This pin carries a blower's 0.8 kg rotor in two ball bearings. Distances run backward from the inside of the rotor's crown, against which its front end stands.

A hub with a 7.95 H7 bore covers 0 to 18 mm and must hold the pin fast. Two 608 bearings, bore 8 mm, sit at 18 to 25 mm and 63 to 70 mm; the pin has to slide in both. Behind them come a wave spring, 3 mm long as fitted, and a 0.5 mm shim. Something at 73.5 mm must hold these against 25 N. A rubber cap closes the space at 77.5 mm.

Speed is up to 2,880 rpm, with about 1.5 N of residual unbalance. The motor's torque doesn't pass through here. The target is 40,000 hours; we need 20,000 a year.

One diameter can do both jobs. Ground to 7.978 to 7.987 mm, the pin is 0.013 to 0.037 mm tight in the hub, yet slides in the 8 mm bearings. Without steps it can be ground centreless from end to end.

It is C45, turned from bright bar, then induction hardened so that the sliding inner rings don't wear it, and ground to Ra 0.4.

The length of 76.5 mm leaves 1 mm to the cap. A groove 7 mm in diameter and 0.95 mm wide begins at 73.5 mm and takes a standard 0.9 mm clip, which holds shim and spring. The section left there is 38 mm², so 25 N makes under 1 MPa. Chamfers of 0.5 mm at both ends lead it into hub and bearings.

CAD program (OpenSCAD, mm):

```openscad
// Shaft. z = 0 is its rear end and z points to the rotor's crown: a distance from the crown is SHAFT_L - z.
// The _AT values are stations along the blower's axis, counted from the middle of its scroll, positive toward the crown.

$fn = 96;

CUP_AT = 23.5;
CUP_T = 2;
HUB_SEAT = 0.5;
SHAFT_D = 7.98;  // 8 f6: it slides in both bearings and is tight in the hub
SHAFT_L = 76.5;
CHAMFER = 0.5;
BEARING_W = 7;
FRONT_BEARING_AT = -3;
REAR_BEARING_AT = -48;
SPRING_L = 3;
SHIM_T = 0.5;
CLIP_GROOVE_D = 7;
CLIP_GROOVE_W = 0.95;
HUB_AT = FRONT_BEARING_AT + BEARING_W;
HUB_L = CUP_AT - CUP_T + HUB_SEAT - HUB_AT;
SHAFT_AT = HUB_AT + HUB_L - SHAFT_L;
SHIM_AT = REAR_BEARING_AT - SPRING_L - SHIM_T;

module shaft_profile() {
    r = SHAFT_D / 2;
    difference() {
        polygon([
            [0, 0],
            [r - CHAMFER, 0],
            [r, CHAMFER],
            [r, SHAFT_L - CHAMFER],
            [r - CHAMFER, SHAFT_L],
            [0, SHAFT_L]
        ]);
        translate([CLIP_GROOVE_D / 2, SHIM_AT - SHAFT_AT - CLIP_GROOVE_W])
            square([SHAFT_D, CLIP_GROOVE_W]);
    }
}

rotate_extrude()
    shaft_profile();
```
